Design the toothed ram that pushes the piston of a hand-cranked sausage stuffer.

Heights are from the piston hub's top face, with the piston down:
- Pinion: module 2, 12 teeth, 20°, profile shift 0.35, 27 mm wide. Its axis is 20.2 mm behind the ram's and 381.5 mm up.
- Two plain guide bushes, 22 mm bore, at 316 to 338 mm and 408 to 430 mm.
- Stroke 316 mm upward. With the piston off, the ram must wind out at the top.
- Piston hub: M10, threaded 14.5 mm deep, screwed on by hand.
- A stop cap with a 15 mm long M10 stud seats on the ram's top face, 429.8 mm up.
- Thrust 1.7 kN in use, 4.5 kN at worst; 37,500 strokes in its life.
- Meat juice, salt and daily washing.
- 3,000 a year.

Teeth that wear and a surface that gets wet point to 420 stainless, which hardens. A round bar suits the bushes: ground to 21.8 mm, it has 0.2 mm of play in their 22 mm bores.

The pinion puts the pitch line at 20.2 - 12 - 0.7 = 7.5 mm from the axis. So a flat is milled at 9.5 mm and the teeth are cut down to 5 mm. They are 15.8 mm wide at the pitch line, and 15.9 mm of bar stays behind them.

There are 63 gaps. The first is centred 3.75 mm above the lower shoulder, so the pinion can drive the ram almost to its end when it winds out.

The top 30 mm stays round. It holds the cap's thread, tapped 20 mm and drilled 25 mm deep, clear of the last tooth gap. Below, a 12 mm M10 stud fits the hub without bottoming, and thrust passes through the shoulder.

CAD program (CadQuery, mm):

```python
"""Rack."""

import cadquery as cq
from math import pi, radians, tan

CAN_Z = 108
CAN_T = 2  # thickness of the canister's floor, below the piston
BOX_Z = 446
COVER_T = 1.2
COVER_Z = BOX_Z + COVER_T
SEAT_Z = 504
PRESSURE = 20
BACKLASH = 0.08
GEAR_TEETH = 50
RACK_MODULE, RACK_PINION_TEETH = 2, 12
PITCH_R, TOOTH_PITCH = RACK_MODULE * RACK_PINION_TEETH / 2, pi * RACK_MODULE
MESH_TURN = 180 / GEAR_TEETH
RACK_D = 21.8
RACK_FLAT, RACK_END = 9.5, 30  # the flat for the teeth, and the round top that it leaves
RACK_THREAD = 10
RACK_DRILL = 25
RACK_STUD = 12
STUD_RELIEF = (7.7, 3.15)
RACK_GAPS, RACK_SPARE = 63, 2  # tooth gaps, and those above the pinion; without its piston the rack winds out at the top
RACK_PITCH_Y = RACK_FLAT - RACK_MODULE
FAST_Z = 512.5
GUIDE_Z = (COVER_Z, 2 * SEAT_Z - COVER_Z)
PISTON_Z = CAN_Z + CAN_T + 2
HUB_H = 19
RACK_Z = PISTON_Z + HUB_H
RACK_L = GUIDE_Z[1] - RACK_Z
RACK_FIRST_GAP = FAST_Z - RACK_Z - PITCH_R * radians(MESH_TURN) - (RACK_GAPS - RACK_SPARE - 1) * TOOTH_PITCH


def turned(*points):
    """A solid of revolution about z from (radius, height) corners."""
    return cq.Workplane("XZ").polyline(points).close().revolve(360, (0, 0), (0, 1))


def blind_hole(d, depth, core):
    """A drilled or tapped hole from z = 0 down, ending in the point of its core drill."""
    return turned((0, 0), (0, -depth - 0.3 * core), (core / 2, -depth), (d / 2, -depth), (d / 2, 0))


def stud(length):
    """An M10 stud from z = 0 down, with its relief."""
    r, (neck, relief) = RACK_THREAD / 2, STUD_RELIEF
    return turned((0, 0), (0, -length), (r - 1.2, -length), (r, 1.2 - length), (r, -relief), (neck / 2, -relief), (neck / 2, 0))


flank = tan(radians(PRESSURE))
half = (TOOTH_PITCH / 2 + BACKLASH) / 2
gap = [(RACK_PITCH_Y + y, side * (half + y * flank)) for y, side in
       ((-1.25 * RACK_MODULE, -1), (RACK_MODULE + 0.5, -1), (RACK_MODULE + 0.5, 1), (-1.25 * RACK_MODULE, 1))]
gaps = (
    cq.Sketch()
    .push([(0, RACK_FIRST_GAP + i * TOOTH_PITCH) for i in range(RACK_GAPS)])
    .polygon(gap + gap[:1])
)
rack = (
    cq.Workplane("XY")
    .circle(RACK_D / 2)
    .extrude(RACK_L)
    .cut(
        cq.Workplane("XY", origin=(0, RACK_FLAT + RACK_D / 2, 0))
        .box(RACK_D, RACK_D, RACK_L - RACK_END, centered=(True, True, False))
    )
    .cut(cq.Workplane("YZ").workplane(offset=-RACK_D).placeSketch(gaps).extrude(2 * RACK_D))
    .cut(blind_hole(RACK_THREAD, RACK_DRILL, 8.5).translate((0, 0, RACK_L)))
    .union(stud(RACK_STUD))
)

result = rack
```
